Four posts of an outdoor charger end 1,290 mm above the ground, in the corners beyond x = ±76 and y = ±110 of a 251 x 351 mm outline (ends of radius 175.5, sides 588, corners 28), and need a plate that ties them together and carries the lamp head, whose skirt keeps rain off it. From the charger's axis, the posts take M6 screws at (±102.5, ±133.5) and (±81.2, ±115.2), an M6 screw holds the upper door pivot at (104, 99), whose bearing lies 38 mm below the plate, M5 rods clamp the head at (±64, ±116) on a sponge ring 4.5 mm wide, which follows the rim but passes inside the screws at (±102.5, ±133.5), an M12 aerial stands at (0, -30), and the lamp's lead passes a 20 mm bush at (0, 34). A 1 kN shove 150 mm above the posts must do no lasting damage; we build 1,500 a year.

A flat plate with holes is enough here, so it is only laser cut, from 5052-H32. It stays bare, as the head's skirt keeps the rain off.

It is 6 mm thick because of the door. The pivot lies 11 mm beyond the nearest post's edge and its bearing hangs 38 mm lower, so any side force on the door bends the plate. A 2 mm sheet would be 27 times less stiff.

The shove acts 144 mm above its top, which gives 144 N m, or 0.56 kN on each of two rods 128 mm from the other pair. Each rod stands only 17 mm from a post screw, so that pull has a short way to the posts.

The outline is that of the posts, which gives the sponge ring a flat rim. Holes are 6.6 mm for the M6 screws, 6 mm for the rods, 12.5 mm for the aerial and 20 mm for the bush.

The part in FreeCAD (millimetres):

```python
"""Top plate. z = 0 is its underside, which lies on the posts' ends; x and y run from the charger's axis."""

from math import sqrt

import FreeCAD as App
import Part
from FreeCAD import Vector

WIDTH = 375
DEPTH = 275
SIDE_R, CORNER_R, LEAST_CORNER_R = 600, 40, 10
CLEAR = {3: 3.4, 3.5: 3.9, 4: 4.5, 5: 5.5, 6: 6.6, 12: 14}  # clearance holes by thread
POST_INSET = 12
PORTS = [(102.5, 133.5), (81.2, 115.2)]  # screw ports, tapped M6 at both ends
TOP_T = 6  # it carries the upper door pivot
ROD_PITCH = (128, 232)
AERIAL = (0, -30)
CABLE_BUSH = (0, 34)
CABLE_BUSH_HOLE = 20
DOOR_X = 112
PIVOT_X = 99
PIVOT_IN = 8


def corners(pitch, at=(0, 0)):
    return [(at[0] + i * pitch[0] / 2, at[1] + k * pitch[1] / 2) for k in (-1, 1) for i in (-1, 1)]


PIVOT = (DOOR_X - PIVOT_IN, PIVOT_X)
POST_SCREWS = [(i * x, k * y) for i in (1, -1) for k in (1, -1) for x, y in PORTS]


def plan(inset):
    """The pedestal's outline, set in by inset."""
    end, side, corner = WIDTH / 2 - inset, SIDE_R - inset, max(CORNER_R - inset, LEAST_CORNER_R)
    far = Vector(DEPTH / 2 - SIDE_R, 0, 0)  # centre of the side arc
    x = ((side - corner) ** 2 - (end - corner) ** 2 - far.x ** 2) / (-2 * far.x)
    centre = Vector(x, sqrt((end - corner) ** 2 - x ** 2), 0)
    a = far + (centre - far).normalize() * side
    b = Vector(centre).normalize() * end
    m = centre + (a + b - centre * 2).normalize() * corner  # middle of the corner arc
    points = [(a.x, -a.y), (a.x, a.y), (b.x, b.y), (-b.x, b.y), (-a.x, a.y), (-a.x, -a.y), (-b.x, -b.y), (b.x, -b.y)]
    middles = [(far.x + side, 0), (m.x, m.y), (0, end), (-m.x, m.y),
               (-far.x - side, 0), (-m.x, -m.y), (0, -end), (m.x, -m.y)]
    arcs = [
        Part.Arc(Vector(*p, 0), Vector(*q, 0), Vector(*r, 0)).toShape()
        for p, q, r in zip(points, middles, points[1:] + points[:1])
    ]
    return Part.Face(Part.Wire(arcs))


def discs(points, d):
    """Round holes, to be taken from the plate."""
    return [Part.makeCylinder(d / 2, TOP_T + 2, Vector(x, y, -1)) for x, y in points]


plate = plan(POST_INSET).extrude(Vector(0, 0, TOP_T))
holes = discs(POST_SCREWS + [PIVOT], CLEAR[6])
holes += discs(corners(ROD_PITCH), 6)
holes += discs([AERIAL], 12.5)
holes += discs([CABLE_BUSH], CABLE_BUSH_HOLE)

result = plate.cut(holes)
Part.show(result)
```
